The face of a slide-in telecom power unit, 50,000 a year, indoors. Datum: x from the left, y back from the face, z up; mm.

- Face limit 130 x 85.
- Fan, 80 square, behind it at (x, z) = (61.5, 42): M4 screws 71.5 apart, duct 76.4, inlet flaring into the corners to radius 45.
- Rocker switch at (109.4, 57), cut-out 13 x 19.2.
- Lamps, 2.9 across, at z = 11.5, x = 6.8, 11.8, 16.8.
- Lock sleeve, 4.2 press-in hole, at (122.5, 76).
- Steel handle welded on behind the right end; its leg comes forward at x = 126, below z = 52.
- Left side wall, outer face x = 1.21: M3 threads at y = 9, z = 25 and 59. Heads must be flush.
- Cover: front edge y = 5.9; left skirt from y = 9.5, above z = 72. Floor starts at y = 4.4.
- Shelf stop at y = 3.5, beyond x = 119. It takes the insertion push.

The handle's weld decides the material: plain DC01 sheet, 1.21 mm, stamped and bent, then zinc-plated with the handle on. Galvanised sheet would lose its zinc at the weld.

Flanges on three sides stiffen the face and close up to the case. The top one is 5.5 mm deep and the lower one 4.3, each just short of its neighbour. The left one deepens to 14.5 mm in a lobe that holds the two countersunk screws, and the lobe ends at z = 70, below the cover's skirt.

The right end runs on as an ear to x = 127.5. Its flanges are cut to 3.5 mm so that they meet the shelf's stop. Below z = 52.3 the ear ends at x = 125, which lets the handle's leg through.

Around the 76.4 mm intake, four curved slots 4 mm wide feed the fan's flared corners. They leave webs of 2.8 mm to the intake and 3.3 mm to the screw holes. Lamp holes are 3.6 mm, to allow for scatter in the bends.

The model, in FreeCAD:

```python
"""Front panel."""

import FreeCAD as App
import Part
from FreeCAD import Vector

BODY_W = 118.5
BODY_H = 84
THICK = 1.21
PANEL_R = 0.8
BASE_FRONT = 4.4
COVER_NOTCH = 2.5
CLINCH_HOLE = 4.2
COUNTERSINK_D, COUNTERSINK_HOLE = 4.6, 3.3  # for a small flat head, whose whole cone lies in the panel's sheet
PANEL_SCREWS = [(9, z) for z in (25, 59)]
PANEL_W, EAR_END, EAR_FLANGE, TOP_FLANGE = 127.5, 125, 3.5, 5.5
SIDE_FLANGE, SIDE_LOBE, LOBE_TOP = 8.5, 14.5, 70  # the lobe takes the screws
CHIN = BASE_FRONT - 0.1  # the lower flange closes up to the base
FAN_AT = (61.5, BODY_H / 2)
FAN_PITCH = 71.5
FAN_BORE = 76.4
FAN_HOLE = 4.5
SLOT_R, SLOT_SQUARE, SLOT_TIP = (41, 45), 76, 0.8
SWITCH_AT, SWITCH_CUT = (109.4, 57), (13, 19.2)  # cut-out of a 21 x 15 rocker switch
LAMPS, LAMP_HOLE = [(6.8 + 5 * k, 11.5) for k in range(3)], 3.6  # room for the bends' scatter
LOCK_AT, EAR_CORNER = (122.5, 76), 1
HANDLE_ROOT = 52
NOTCH_TOP = HANDLE_ROOT + 0.3

X, Y, Z = Vector(1, 0, 0), Vector(0, 1, 0), Vector(0, 0, 1)


def size(span):
    return span[1] - span[0]


def block(x, y, z):
    """Box over the given spans."""
    return Part.makeBox(size(x), size(y), size(z), Vector(x[0], y[0], z[0]))


def fillet(shape, radius, axis, where=lambda c: True):
    """Round the edges along the axis whose centres pass the test."""
    edges = [
        e
        for e in shape.Edges
        if abs(e.tangentAt(e.FirstParameter).dot(axis)) > 0.999 and where(e.CenterOfMass)
    ]
    return shape.makeFillet(radius, edges)


def window(at, width, height):
    """Rectangular cutter through the face, centred on (x, z)."""
    x, z = at
    return block((x - width / 2, x + width / 2), (0, THICK), (z - height / 2, z + height / 2))


def disc(at, diameter):
    """Round cutter through the face, centred on (x, z)."""
    return Part.makeCylinder(diameter / 2, THICK, Vector(at[0], 0, at[1]), Y)


def corner_slots():
    ring = disc(FAN_AT, 2 * SLOT_R[1]).cut(disc(FAN_AT, 2 * SLOT_R[0]))
    corners = ring.common(window(FAN_AT, SLOT_SQUARE, SLOT_SQUARE))
    return [fillet(corner, SLOT_TIP, Y) for corner in corners.Solids]


bend = THICK + PANEL_R

# face, with its top and bottom flanges
length = (bend, EAR_END)
outside = fillet(block(length, (0, TOP_FLANGE), (0, BODY_H)), bend, X, lambda c: c.y < bend)
inside = fillet(
    block(length, (THICK, TOP_FLANGE), (THICK, BODY_H - THICK)), PANEL_R, X, lambda c: c.y < bend
)
panel = (
    outside.cut(inside)
    .cut(block(length, (CHIN, TOP_FLANGE), (0, THICK)))
    .cut(block((BODY_W - COVER_NOTCH, PANEL_W), (EAR_FLANGE, TOP_FLANGE), (0, BODY_H)))
)

# side flange, and the tip of the ear
height = (bend, BODY_H - bend)
outside = fillet(
    block((0, PANEL_W), (0, SIDE_LOBE), height), bend, Z, lambda c: c.x < bend and c.y < bend
)
inside = fillet(
    block((THICK, PANEL_W), (THICK, SIDE_LOBE), height),
    PANEL_R,
    Z,
    lambda c: c.x < bend and c.y < bend,
)
side = outside.cut(inside)
panel = panel.fuse(side).cut(block((EAR_END, PANEL_W), (0, THICK), (0, NOTCH_TOP))).removeSplitter()
panel = fillet(panel, EAR_CORNER, Y, lambda c: c.x > PANEL_W - EAR_CORNER)
panel = panel.cut(block((0, THICK), (SIDE_FLANGE, SIDE_LOBE), (LOBE_TOP, BODY_H)))

fan_holes = [disc(FAN_AT, FAN_BORE)] + [
    disc((FAN_AT[0] + i * FAN_PITCH / 2, FAN_AT[1] + j * FAN_PITCH / 2), FAN_HOLE)
    for i in (-1, 1)
    for j in (-1, 1)
]
openings = [window(SWITCH_AT, *SWITCH_CUT), disc(LOCK_AT, CLINCH_HOLE)]
openings += [disc(at, LAMP_HOLE) for at in LAMPS]
for cutter in fan_holes + corner_slots() + openings:
    panel = panel.cut(cutter)

sink = (COUNTERSINK_D - COUNTERSINK_HOLE) / 2  # depth of a 90 degree countersink
for y, z in PANEL_SCREWS:
    at = Vector(0, y, z)
    panel = panel.cut(Part.makeCylinder(COUNTERSINK_HOLE / 2, THICK, at, X))
    panel = panel.cut(Part.makeCone(COUNTERSINK_D / 2, COUNTERSINK_HOLE / 2, sink, at, X))

result = panel.removeSplitter()
Part.show(result)
```
